The upper eye of a model-car shock absorber must swing freely beside a robot's 5 mm plywood wall, with the middle of the eye 14 mm out from the wall's face. The eye has a 5 mm bore and is 6.5 mm wide; the wall and its wooden backing have a 3.4 mm hole for an M3 bolt, which ends outside in a 7 mm washer. The spring pushes with up to 55 N across the post at full travel. Four are needed a year, for dry and dusty floors.

The post has to be a spacer, a pivot pin and a foot on soft wood at once. Three turned steps round a 3.1 mm bore do this, and the M3 bolt clamps the post to the wall.

The foot is 14 mm across and 5 mm thick, so the tilting moment of 55 N x 14 mm = 0.77 Nm doesn't dig into the plywood. A 7 mm neck brings the shoulder to 10.55 mm from the wall. The pin is 4.94 mm in diameter and 6.9 mm long. That leaves the eye 0.2 mm on each side when the washer is tight against the pin's end, so the bolt can't pinch it.

The pin is weakest at the shoulder. There, 55 N x 3.45 mm on a 4.94 mm tube gives about 19 MPa, little for 6061-T6 aluminium. The lathe makes all steps and the bore concentric.

The model, in FreeCAD:

```python
"""Shock post."""

import math
import FreeCAD as App
import Part
from FreeCAD import Vector

EDGE = 0.3
SMALL_EDGE = 0.2
HULL_W = 240
OUTER_X = HULL_W / 2
ARM_X = 134
END_PLAY = 0.2
EYE_BORE = 5
EYE_W = 6.5
POST_L, POST_BORE = ARM_X - EYE_W / 2 - END_PLAY - OUTER_X, 3.1  # the post of the shock's upper eye


def stepped(steps, start=0, edge=EDGE):
    """(radius, z) along the outside of a stepped shaft, with a lead-in chamfer on every outer corner."""
    points, z, sizes = [], start, [0, *(d for d, _ in steps), 0]
    for before, (d, length), after in zip(sizes, steps, sizes[2:]):
        lead, trail = (min(edge, length / 2, (d - other) / 2) for other in (before, after))
        points += [(d / 2 - lead, z), (d / 2, z + lead)] if lead > 0.05 else [(d / 2, z)]
        z += length
        points += [(d / 2, z - trail), (d / 2 - trail, z)] if trail > 0.05 else [(d / 2, z)]
    return [p for p, q in zip(points, [None, *points]) if q is None or math.dist(p, q) > 1e-6]


def half_section(outside, bore=0, edge=EDGE):
    """What is revolved: the outside, and a through bore with chamfered mouths, or a list of its (radius, z)."""
    low, high = outside[0][1], outside[-1][1]
    inside = bore if isinstance(bore, list) else [(bore / 2 + edge, low), (bore / 2, low + edge), (bore / 2, high - edge), (bore / 2 + edge, high)]
    points = [*outside, *(inside[::-1] if bore else [(0, high), (0, low)])]
    return Part.Face(Part.makePolygon([Vector(r, 0, z) for r, z in [*points, points[0]]]))


SHOCK_POST = stepped([(14, 5), (7, POST_L - 5), (EYE_BORE - 0.06, EYE_W + 2 * END_PLAY)], edge=SMALL_EDGE)
outside = SHOCK_POST
bore = POST_BORE
edge = SMALL_EDGE

piece = half_section(outside, bore, edge).revolve(Vector(0, 0, 0), Vector(0, 0, 1), 360)

result = piece
Part.show(result)
```
